The palm ties a powered left hand together; 50 a year, worn daily.

Datum: wrist centre; X to the fingers, Y to the index side, Z to the grip. The wrist's flange, 35 mm across, ends 2 mm forward, tilted 7°, with four M3 threads on a 19 mm square and an 11 mm lead hole.

Knuckles, at Z 2: (98, 25.5), (98, 6.5), (95, -12.5), (90, -31.5). Each finger drive slides in from the front: 15 mm wide, 11.5 mm below its knuckle to 9 above, 42.5 mm long, then a 12 by 10 mm motor to 74.5 mm. Its screws enter from the back, 18 and 28 mm behind the knuckle and 5.1 mm inward.

The thumb's ball, radius 19, centres on (23.7, 21.5, 24.8); the closed thumb swings 70° over the palm. Its post uses two flange screws. A 33 by 64 mm board at (37, -3, -10.2) and a removable back cover close the rear. A rubber facing lies on Z 12.6. Worst load: 61 N at X 70.

Four tunnels, a hollow for the thumb and a tilted wrist seat in one light shell would need a costly mould. At 50 a year the palm is printed in PA12 powder, open back up.

Each finger drive has its own tunnel with 0.2 mm a side and a shoulder to stop on. At a 19 mm pitch, 3.6 mm of wall is left between tunnels. Above them 1.4 mm remains under the rubber, and a 2 mm deck below takes the drives' screws. The side walls of the rear hollow are 1.8 mm, measured across the hand; near the wrist, where the little finger's side flares out at about 48°, that leaves 1.2 mm square to the wall.

The worst load gives 61 N x 70 mm = 4.3 N m at the wrist. Over screws 19 mm apart that is about 110 N each, so the end wall keeps 4 mm under their heads. A 6.2 mm way runs forward from each screw for the driver.

The grip side is hollowed for the thumb's root over its whole swing, with 1 mm of room. Posts with inserts carry the back cover, and a horn beside the wrist takes the lead's tie.

The part in CadQuery (millimetres):

```python
"""Palm."""

import math
import cadquery as cq


def toward(radius, angle):
    return radius * math.cos(math.radians(angle)), radius * math.sin(math.radians(angle))


def both(width):
    return -width / 2, width / 2


HAND_RISE = 7  # the palm is set this far toward the grip
KNUCKLE_Z, FINGER_PITCH, INDEX_Y = 2, 19, 25.5
KNUCKLES = {name: (x, INDEX_Y - k * FINGER_PITCH) for k, (name, x) in enumerate((("index", 98), ("middle", 98), ("ring", 95), ("little", 90)))}
HEEL, HEEL_R = (20.5, 21.5, 27.5), 19  # where the thumb's two axes meet, from the wrist seam
THUMB_OPEN = 80
THUMB_TRAVEL = 60
SWING_IN, SWING_OUT = 15, 55
THUMB_ROOM = 1  # between the closed thumb and the palm
PALM = [(-4, -21, 21, -21.5, 19.5, 2.2, 0), (4, -26, 26, -23, 19, 2.4, 0), (12, -34.8, 31.5, -22.5, 17.5, 3, 0), (22, -40.7, 35.5, -21, 16.5, 3.6, -1),
        (40, -42, 37.5, -19, 16, 4.2, -1), (65, -42.3, 37.5, -18, 15.8, 4.6, -1), (82, -42, 37, -17, 15.5, 4.8, -1), (94, -41.8, 36.5, -14.5, 15, 4.8, -1)]
THUMB = [(0, -HEEL_R, HEEL_R, -HEEL_R, HEEL_R, 2, 0), (12, -18, 16, -14.5, 20, 2.3, 1.5), (28, -16.5, 12, -11.5, 21, 2.8, 3), (46, -15, 10.2, -11, 17.5, 3.2, 3),
         (62, -12, 9.5, -8.5, 13, 2.8, 2), (73, -10.5, 9.5, -10.5, 9.6, 2.6, 0), (83, -9, 9, -14.5, 3.5, 2.3, -5.5)]
GAP = 0.3  # between printed pieces that move
SLIP, WIDE_SLIP = 0.1, 0.25  # a side, in a small and in a large printed seat round what it locates
CLEAR = {1.6: 1.8, 2: 2.2, 2.2: 2.5, 2.5: 2.7, 3: 3.4, 4: 4.5}  # clearance holes
PILOT = 1.75  # for a thread-forming 2.2 screw
HORN_D = 5
HORN_FLAT = 0.5
HORN_LIP = (0.8, 1)
TIE = (2.5, 1)
FLANGE_D = 35
FLANGE_X = (-3, 2)
SPIGOT_BORE = 11
FLANGE_SCREWS = [(y, z) for y in (-9.5, 9.5) for z in (-9.5, 9.5)]
DRIVER_WAY = 6.2  # through the palm, in line with each of these screws
PALM_WALL, PALM_START, END_WALL_X, ROOF_Z, FACE_Z = 1.8, 0.6, 6, 11, 12.6
PALM_FRONT = 8.5  # behind each knuckle
DECK_X, DECK_T, ROOM_X = 55, 2, 45
FACE_OUTLINE = [(9, -20, 4), (22, -31, 12), (40, -35, 20), (78, -35, 3), (86.5, 5, 20), (86.5, 30, 3), (34, 30, 1), (9, 6, 1)]
RIB_RADII, RIB_FROM, RIB_W, RIB_DEPTH, RIB_Z = range(34, 64, 5), 53, 1.2, 0.7, 6
PALM_TIE = (11, 0, -SPIGOT_BORE / 2 - HORN_FLAT - SLIP)  # from the wrist seam
BACK_OUTLINE = [(11, -50), (75, -50), (75, -30), (83.5, 0), (83.5, 45), (11, 45)]
POSTS_Y = (INDEX_Y - FINGER_PITCH / 2, INDEX_Y - 2.5 * FINGER_PITCH)
BACK_SCREWS = [(x, y, z) for x, z in ((24, -16.4), (66, -15.9)) for y in POSTS_Y]
HAND_BOARD_AT = (37, -3, -10.2)
HAND_BOARD_SCREWS = [(42, y) for y in POSTS_Y]
HOUSING_W = 15
HOUSING_Z = (-11.5, 9)
HOUSING_END = -42.5
HOUSING_SCREWS, SILL_Y = (-18, -28), 5.1
SCREW_Z = -2
PLATE_SCREW_Z = -9.2
N20_W = 12
N20_H = 10
POST_T = 7.5
POST_R = 4


def section(x, y0, y1, z0, z1, n, mid):
    """The closed outline of one row."""
    points = []
    for k in range(32):
        c, s = toward(1, 270 + k * 360 / 32)
        r = (abs(c) ** n + abs(s) ** n) ** (-1 / n)
        points.append(cq.Vector(x, (y0 + y1) / 2 + (y1 - y0) / 2 * r * c, mid + (z1 - mid if s > 0 else mid - z0) * r * s))
    return cq.Wire.assembleEdges([cq.Edge.makeSpline(points, periodic=True, parameters=list(range(33)))])


def even(rows, count):
    """Rows at even steps, on curves that pass through the given ones and never overshoot them."""
    steps = [math.hypot(b[0] - a[0], max(abs(v - u) for u, v in zip(a[1:5], b[1:5]))) for a, b in zip(rows, rows[1:])]
    rates = [[(v - u) / h for u, v in zip(a, b)] for a, b, h in zip(rows, rows[1:], steps)]
    slopes = [rates[0], *([2 * p * q / (p + q) if p * q > 0 else 0 for p, q in zip(a, b)] for a, b in zip(rates, rates[1:])), rates[-1]]
    out = []
    for i in range(count):
        s, k = i * sum(steps) / (count - 1), 0
        while k < len(steps) - 1 and s > steps[k]:
            s, k = s - steps[k], k + 1
        t, h = s / steps[k], steps[k]
        out.append([(1 + 2 * t) * (1 - t) ** 2 * a + t * (1 - t) ** 2 * h * p + t * t * (3 - 2 * t) * b + t * t * (t - 1) * h * q for a, b, p, q in zip(rows[k], rows[k + 1], slopes[k], slopes[k + 1])])
    return out


def body(rows, wall=0.0, count=14):
    """A smooth solid along X through rows, less a wall."""
    rows = [(x, y0 + wall, y1 - wall, z0 + wall, z1 - wall, n, mid) for x, y0, y1, z0, z1, n, mid in rows]
    return cq.Solid.makeLoft([section(*row) for row in even(rows, count)])


FAR = 300


def block(x, y, z):
    """A box between two values on each axis."""
    spans = (x, y, z)
    return cq.Workplane(origin=tuple(min(span) for span in spans)).box(*(abs(span[1] - span[0]) for span in spans), centered=False)


def boss(d, x, y, z):
    """An upright cylinder between two values of z."""
    return cq.Workplane(origin=(x, y, min(z))).circle(d / 2).extrude(abs(z[1] - z[0]))


def polygon(points):
    """A face through corners (u, v, radius)."""
    face = cq.Face.makeFromWires(cq.Wire.makePolygon([cq.Vector(u, v, 0) for u, v, _ in points], close=True))
    for u, v, r in points:
        corner = min(face.Vertices(), key=lambda p: math.dist(p.toTuple(), (u, v, 0)))
        face = face.fillet2D(r, [corner])
    return face


def tie_horn(root):
    """A horn along X from that far behind its tie. The lead lies on its flat, and a lip keeps the tie on."""
    (high, thick), neck = HORN_LIP, TIE[0] / 2 + GAP
    side = math.sqrt((HORN_D / 2) ** 2 - HORN_FLAT**2)
    horn = (
        cq.Workplane("YZ", origin=(-root, 0, 0))
        .moveTo(-side, HORN_FLAT)
        .threePointArc((0, -HORN_D / 2), (side, HORN_FLAT))
        .close()
        .extrude(root + neck)
    )
    return horn.union(block((neck, neck + thick), both(HORN_D + 2 * high), (-HORN_D / 2, HORN_FLAT)))


CUFF_IN_HAND = cq.Location((0, 0, 0), (0, 1, 0), HAND_RISE)
HEEL_IN_HAND = (CUFF_IN_HAND * cq.Location(HEEL)).toTuple()[0]
DECK_Z = KNUCKLE_Z + HOUSING_Z[0] - DECK_T
BACK_BOSS = 1.6  # under the heads of the back cover's screws
DECK_SCREWS = [(x + dx, y - math.copysign(SILL_Y, y)) for x, y in KNUCKLES.values() for dx in HOUSING_SCREWS]


def in_hand(part):
    """Turns a part from the wrist's frame into the hand's."""
    return part.rotate((0, 0, 0), (0, 1, 0), HAND_RISE)


def palm_body(wall=0.0):
    return body(PALM, wall, count=16)


def housing_section(play=0.0):
    """The end view of a drive housing; it stands on its floor."""
    side, top = HOUSING_W / 2 + play, HOUSING_Z[1] + play
    return [(-side, HOUSING_Z[0]), (side, HOUSING_Z[0]), (side, top - 4), (side - 2.2, top), (2.2 - side, top), (-side, top - 4)]


def behind_wrist(x):
    """All that lies behind a plane square to the wrist's axis."""
    return in_hand(block((x - 50, x), both(FAR), both(FAR)))


def thumb_hollow():
    """The room that the root of the closed thumb needs at the ends and in the middle of its swing."""
    root = body(THUMB[:4], -THUMB_ROOM, count=8).moved(cq.Location((0, 0, 0), (0, 1, 0), THUMB_TRAVEL - THUMB_OPEN))
    return [root.moved(CUFF_IN_HAND * cq.Location(HEEL) * cq.Location((0, 0, 0), (1, 0, 0), -swing)) for swing in (-SWING_IN, (SWING_OUT - SWING_IN) / 2, SWING_OUT)]


def palm_ribs():
    """The grooves between the grip's ribs: arcs round the thumb's heel, which run on over the palm's edge."""
    grooves = cq.Workplane()
    for radius in RIB_RADII:
        grooves = grooves.union(
            cq.Workplane(origin=(HEEL_IN_HAND[0], HEEL_IN_HAND[1], RIB_Z))
            .circle(radius + RIB_W / 2)
            .circle(radius - RIB_W / 2)
            .extrude(20)
        )
    return grooves.intersect(block((RIB_FROM, RIB_FROM + FAR), both(FAR), both(FAR))).cut(palm_body(RIB_DEPTH))


floor_z = KNUCKLE_Z + HOUSING_Z[0]
room = (
    cq.Workplane(obj=palm_body(PALM_WALL))
    .intersect(
        cq.Workplane("XZ", origin=(0, FAR / 2, 0))
        .polyline([(-10, ROOF_Z), (ROOM_X, ROOF_Z), (ROOM_X, floor_z), (DECK_X, floor_z), (DECK_X, -40), (-10, -40)])
        .close()
        .extrude(FAR)
    )
    .cut(behind_wrist(END_WALL_X))
)

palm = cq.Workplane(obj=palm_body()).cut(room).cut(behind_wrist(PALM_START))
front = [(x - PALM_FRONT, y + k * FINGER_PITCH / 2.4) for x, y in KNUCKLES.values() for k in (1, -1)]
palm = palm.cut(
    cq.Workplane(origin=(0, 0, -FAR / 2))
    .polyline([(front[0][0], 50), *front, (front[-1][0], -50), (120, -50), (120, 50)])
    .close()
    .extrude(FAR)
)
palm = palm.cut(cq.Workplane(origin=(0, 0, -40)).polyline(BACK_OUTLINE).close().offset2D(2 * SLIP).extrude(DECK_Z + 40))
palm = palm.cut(cq.Solid.extrudeLinear(polygon(FACE_OUTLINE), cq.Vector(0, 0, 40 - FACE_Z)).moved(cq.Location((0, 0, FACE_Z))))
palm = palm.cut(palm_ribs())

for x, y in KNUCKLES.values():  # a tunnel for each drive, with a shoulder to stop on
    end = x + HOUSING_END
    palm = palm.cut(cq.Workplane("YZ", origin=(end, y, KNUCKLE_Z)).polyline(housing_section(2 * SLIP)).close().extrude(-HOUSING_END))
    mouth = cq.Workplane("YZ", origin=(x - PALM_FRONT - 1, y, KNUCKLE_Z)).polyline(housing_section(2 * SLIP)).close().val()
    wide = mouth.offset2D(1.5 * math.tan(math.radians(25)), "intersection")[0].moved(cq.Location((1.5, 0, 0)))
    palm = palm.cut(cq.Solid.makeLoft([mouth, wide], True))  # lead-in
    palm = palm.cut(block((ROOM_X - 1, end), (y - N20_W / 2 - 0.4, y + N20_W / 2 + 0.4), (floor_z, KNUCKLE_Z + SCREW_Z + N20_H / 2 + 0.5)))
    # the room for the heads of a motor plate's screws
    palm = palm.cut(block((end - 2.2, end), (y - HOUSING_W / 2, y + HOUSING_W / 2), (floor_z, KNUCKLE_Z + PLATE_SCREW_Z + 2.4)))

for x, y in DECK_SCREWS:
    palm = palm.cut(boss(CLEAR[2.2], x, y, (DECK_Z, KNUCKLE_Z)))

for x, y in HAND_BOARD_SCREWS:
    palm = palm.union(boss(5.5, x, y, (HAND_BOARD_AT[2], ROOF_Z + 0.5)))
    palm = palm.union(block((BACK_SCREWS[0][0], x), (y - 1, y + 1), (HAND_BOARD_AT[2] + 2, ROOF_Z + 0.5)))  # rib between the motors
    palm = palm.cut(boss(PILOT, x, y, (HAND_BOARD_AT[2], HAND_BOARD_AT[2] + 6.5)))

for x, y, z in BACK_SCREWS:  # posts with M2 inserts; the rear ones carry the board
    foot, top = (HAND_BOARD_AT[2], ROOF_Z + 0.5) if x < DECK_X else (z + BACK_BOSS, DECK_Z + 0.5)
    palm = palm.union(boss(6, x, y, (foot, top)))
    palm = palm.cut(boss(3, x, y, (foot, foot + 4.4)))

palm = palm.cut(cq.Workplane().sphere(HEEL_R + 0.5).rotate((0, 0, 0), (0, 1, 0), 90).translate(HEEL_IN_HAND))
for hollow in thumb_hollow():
    palm = palm.cut(hollow)

# pilot on the wrist's flange
palm = palm.cut(in_hand(cq.Workplane("YZ", origin=(-FLANGE_X[1], 0, 0)).circle(FLANGE_D / 2 + WIDE_SLIP).extrude(2 * FLANGE_X[1])))
wall_way = 2 * END_WALL_X + 1
palm = palm.cut(in_hand(cq.Workplane("YZ", origin=(-wall_way / 2, 0, 0)).circle(SPIGOT_BORE / 2).extrude(wall_way)))
palm = palm.cut(in_hand(cq.Workplane("YZ", origin=(-wall_way / 2, 0, 0)).pushPoints(FLANGE_SCREWS).circle(CLEAR[3] / 2).extrude(wall_way)))
palm = palm.cut(in_hand(cq.Workplane("YZ", origin=(END_WALL_X, 0, 0)).pushPoints(FLANGE_SCREWS).circle(DRIVER_WAY / 2).extrude(FAR)))
post_y = FLANGE_SCREWS[-1][0] - POST_R - GAP
palm = palm.cut(in_hand(block((END_WALL_X, END_WALL_X + POST_T + GAP), (post_y, post_y + HEEL[1] - 2), (0, 30))))  # the thumb post drops in here

palm = palm.union(in_hand(tie_horn(PALM_TIE[0] - END_WALL_X + 1).translate(PALM_TIE)))

result = palm
```
